A small digger arm turns on this plate. Everything is measured from its swing axis, an M3 screw, with x along the arm. It rests on a disc 41 mm across. Two mast plates stand on it through a 2.5 mm foot, with tabs 10 mm long in x and 2.5 mm thick at y ±13.95; M2 screws hold the foot at y ±19.5.

A hydraulic ram turns the plate through an upright M3 crank pin, 30 mm out at −142°. The ram pushes with up to 15 N, 7.5 mm above the plate's top face. The pin is clamped by its head below and a 9 mm washer above. Use is indoors; 20,000 a year.

The crank pin lies outside any disc that the mast needs, so I make a 53 mm disc with one ear, not a disc of 71 mm. Disc and ear are a single laser-cut piece of 2.5 mm plywood, and the crank angle is fixed by the cut.

The ear is 11 mm wide with a round end, which gives the 9 mm washer a full seat. The ram acts 8.75 mm above the plate's middle: 15 N × 8.75 mm = 131 N mm. Taken entirely as bending at the pin hole, where 7.8 mm of width is left, Z = 7.8 × 2.5²/6 = 8.1 mm³ and the stress is 16 MPa. That is the plate's weakest place, so the ear needs a load test.

Mast slots are 2.75 mm wide for a sheet that varies by 0.2 mm, and 0.04 mm shorter than the tabs. The M3 holes are 3.2 mm and the M2 holes 2.2 mm.

The model, in FreeCAD:

```python
"""Turntable."""

from math import cos, radians, sin

import FreeCAD as App
import Part
from FreeCAD import Vector

PLY = 2.5  # basswood model plywood, within 0.2
PLAY = 0.25  # of the sheet's thickness in a slot
SLOT = PLY + PLAY
GRIP = 0.04  # a slot is so much shorter than its tab: a push fit that holds each plate while its glue sets
TAB = 10
PIN_HOLE = 3.2  # an M3 screw runs in it
M2_HOLE = 2.2
TABLE_D = 53
CRANK_R, CRANK_ANGLE, EAR_D = 30, -142, 11  # the crank is an ear of the turntable
MAST_SCREW_PITCH = 39
MAST_GAP = 12.7


def polar(r, angle):
    return Vector(r * cos(radians(angle)), r * sin(radians(angle)), 0)


crank = polar(CRANK_R, CRANK_ANGLE)

# the ear is drawn along x, then turned to the crank's angle
r = EAR_D / 2
a, b = Vector(0, -r, 0), Vector(CRANK_R, -r, 0)
c, d = Vector(CRANK_R, r, 0), Vector(0, r, 0)
outline = Part.Wire([
    Part.LineSegment(a, b).toShape(),
    Part.Arc(b, Vector(CRANK_R + r, 0, 0), c).toShape(),
    Part.LineSegment(c, d).toShape(),
    Part.LineSegment(d, a).toShape(),
])
ear = Part.Face(outline).extrude(Vector(0, 0, PLY))
ear.rotate(Vector(0, 0, 0), Vector(0, 0, 1), CRANK_ANGLE)

table = Part.makeCylinder(TABLE_D / 2, PLY).fuse(ear).removeSplitter()

cuts = [Part.makeCylinder(PIN_HOLE / 2, PLY + 2, p - Vector(0, 0, 1)) for p in (Vector(0, 0, 0), crank)]
for side in (-1, 1):
    y = side * (2 * MAST_GAP + PLY) / 2
    cuts.append(Part.makeBox(TAB - GRIP, SLOT, PLY + 2, Vector(-(TAB - GRIP) / 2, y - SLOT / 2, -1)))
    cuts.append(Part.makeCylinder(M2_HOLE / 2, PLY + 2, Vector(0, side * MAST_SCREW_PITCH / 2, -1)))

result = table.cut(cuts)
Part.show(result)
```
